- Carries the electrics inside an upright case; 500 a year.
- Datum: x from the centre line, y from the front panel, z from the bottom plate's top.
- Bottom plate: free between x = ±53.5; M4 studs at x = ±22, y = 47 and 232. M3 screws come up at x = ±38, y = 45, 177 and 309. An 18 mm hole at (3, 111) takes the head of the transformer's bolt.
- Top plate: M4 studs at x = -38, y = 55 and 115, seats at z = 261.2.
- Rear panel: y = 358, M3 at x = -39, z = 185 and 240.
- Transformer: 2.4 kg, 102 across, M6 bolt with 6.4 square neck at (3, 111).
- Rectifier: on an M4 stud at (22, 205).
- Mains loom: clips on M3 posts at x = 45.5, y = 70, 152 and 252.
- Upright boards, M3 holes 5 from their edges: three 160 × 74 at y = 255, z = 55, 133 and 211; one 110 × 100 at y = 108, z = 150. All come out to the right.
- Low-voltage looms run at the left, tied down.
- It is the common earth.
- Tool moves at 2 g: 47 N from the transformer.

The boards must come out to the right, so I leave that side open: a floor and one wall on the left, bent from a single 2 mm sheet of 5052-H32. It stays bare, because the earth studs need metal contact.

The floor is 104 mm wide and clears the plate's raised edges by 1.5 mm. It lies flat on the bottom plate, which backs it under the transformer. A 6.7 mm square hole keeps the bolt from turning while its nut is tightened.

The wall is 256 mm high and would sway alone. Its rear edge turns into a flange, 20 mm wide and 86 mm high, for the rear panel. Its top turns into a tab, 22 × 100 mm, for the top plate. The holes for the two plates' M4 studs are 5 mm, to take up errors of bending.

Sixteen 4.2 mm holes in the wall take pressed-in standoffs for the boards. Looms are tied to the wall itself: thirteen pairs of 6 × 3 mm slots leave a 4 mm bar between them for a cable tie. In three of the pairs the upper slot lies on the wall's top edge, and is an open notch 1.5 mm deep.

The part in CadQuery (millimetres):

```python
"""Chassis."""

import cadquery as cq

M4_LOOSE = 5
CLINCH_HOLE = {3: 4.2, 4: 5.4}
FEET = [(x, 177 + 132 * k) for k in (-1, 0, 1) for x in (-38, 38)]
CASE_L = 358
CASE_H = 268
PLATE_T = 3
CHASSIS_T, CHASSIS_X, CHASSIS_FRONT, CHASSIS_REAR, CHASSIS_H = 2, 52, 35, 342, 256
FLANGE_FROM, FLANGE_W, FLANGE_NUTS = 170, 20, [(-39, 185), (-39, 240)]
FLOOR_STUDS = [(x, y) for y in (47, 232) for x in (-22, 22)]  # clinched in the bottom plate; they hold the chassis and earth the plate
STUD_FLANGE, TAB_W, TAB_L = 0.8, 22, 100
TAB_H, TAB_STUDS = CASE_H - 2 * PLATE_T - STUD_FLANGE, [(-38, 55), (-38, 115)]  # under the top plate; they stay the wall and earth the plate
TOROID_AT = (3, 111)
BOLT_HOLE = 6.7
RECTIFIER_AT = (22, 205)
EARTH_AT, SCREEN_AT, BOND_AT, ZERO_AT = (2, 292), (0, 45), (20, 260), (0, 248)  # the inlet's earth and 0 V have a stud each
STUDS = [RECTIFIER_AT, EARTH_AT, SCREEN_AT, BOND_AT, ZERO_AT]
WALL_STUD_AT = (185, 50)
CLIPS = [(45.5, y) for y in (252, 152, 70)]
FLOOR_HOLES = [(FEET + CLIPS, CLINCH_HOLE[3]), (FLOOR_STUDS, M4_LOOSE), (STUDS, 4)]
BOARD_MARGIN = 5
AXIS_SIZE, AXIS_AT = (160, 74), [(255, 211 - 78 * k) for k in range(3)]
SUPPLY_SIZE, SUPPLY_AT = (110, 100), (108, 150)
TIE_SLOT, TIE_BAR = (6, 3), 4  # in the chassis wall, a tie goes round the bar between two slots
LANE_Y, EDGE_H = 169, CHASSIS_H - 3.5  # the looms pass before and above the axis boards
TRUNK_H, DC_H = 238, 86  # and above and below the supply board
WALL_TIES = {"wall front": (70, TRUNK_H, 0), "wall middle": (145, TRUNK_H, 0),
             **{f"lane {axis}": (LANE_Y, h + 4, 90) for axis, (_, h) in zip("XYZ", AXIS_AT)},
             "host": (96, 220, 25), **{f"edge {n}": (y, EDGE_H, 0) for n, y in enumerate((LANE_Y, 222, 313), 1)},
             "corner": (343, 196.5, 90), "dc rear": (112, DC_H, 0), "dc front": (80, DC_H, 0), "fan tie": (44, 146, 90)}


def board_holes(size):
    return [(i * (size[0] / 2 - BOARD_MARGIN), j * (size[1] / 2 - BOARD_MARGIN)) for i in (-1, 1) for j in (-1, 1)]


POSTS = [(y + u, h + v) for (y, h), size in [*[(at, AXIS_SIZE) for at in AXIS_AT], (SUPPLY_AT, SUPPLY_SIZE)]
         for u, v in board_holes(size)]
TIE_SLOTS = [cq.Location((y, h, 0)) * cq.Location((0, 0, 0), (0, 0, 1), angle)
             * cq.Location((0, side * (TIE_BAR + TIE_SLOT[1]) / 2, 0))
             for y, h, angle in WALL_TIES.values() for side in (-1, 1)]


def bent_section(plane, a, b, t):
    """Sheet bent square at a radius of one thickness, with outside legs a and b."""
    return (
        cq.Workplane(plane)
        .moveTo(2 * t, 0)
        .lineTo(a, 0)
        .lineTo(a, t)
        .lineTo(2 * t, t)
        .tangentArcPoint((t, 2 * t), relative=False)
        .lineTo(t, b)
        .lineTo(0, b)
        .lineTo(0, 2 * t)
        .tangentArcPoint((2 * t, 0), relative=False)
        .close()
    )


main = bent_section(
    cq.Plane((-CHASSIS_X, CHASSIS_REAR, 0), (1, 0, 0), (0, -1, 0)), 2 * CHASSIS_X, CHASSIS_H, CHASSIS_T
).extrude(CHASSIS_REAR - CHASSIS_FRONT)
flange = bent_section(
    cq.Plane((-CHASSIS_X, CASE_L, CHASSIS_H), (1, 0, 0), (0, 0, -1)), FLANGE_W, CASE_L - CHASSIS_REAR, CHASSIS_T
).extrude(CHASSIS_H - FLANGE_FROM)
top_tab = bent_section(
    cq.Plane((-CHASSIS_X, CHASSIS_FRONT, TAB_H), (1, 0, 0), (0, 1, 0)), TAB_W, TAB_H - CHASSIS_H, CHASSIS_T
).extrude(TAB_L)
chassis = main.union(flange).union(top_tab)

wall_cuts = (
    cq.Workplane("YZ", origin=(-CHASSIS_X, 0, 0))
    .pushPoints(POSTS)
    .circle(CLINCH_HOLE[3] / 2)
    .pushPoints(TIE_SLOTS)
    .slot2D(*TIE_SLOT)
    .pushPoints([WALL_STUD_AT])
    .circle(4 / 2)
    .extrude(CHASSIS_T)
)
flange_cuts = (
    cq.Workplane("XZ", origin=(0, CASE_L, 0))
    .pushPoints(FLANGE_NUTS)
    .circle(CLINCH_HOLE[3] / 2)
    .extrude(CHASSIS_T)
)
tab_cuts = (
    cq.Workplane("XY", origin=(0, 0, TAB_H))
    .pushPoints(TAB_STUDS)
    .circle(M4_LOOSE / 2)
    .extrude(-CHASSIS_T)
)
chassis = chassis.cut(wall_cuts).cut(flange_cuts).cut(tab_cuts)

floor_cuts = cq.Workplane("XY")
for holes, d in FLOOR_HOLES:
    floor_cuts = floor_cuts.pushPoints(holes).circle(d / 2)
floor_cuts = (
    floor_cuts.pushPoints([TOROID_AT])
    .rect(BOLT_HOLE, BOLT_HOLE)  # keeps the bolt from turning
    .extrude(CHASSIS_T)
)

result = chassis.cut(floor_cuts)
```
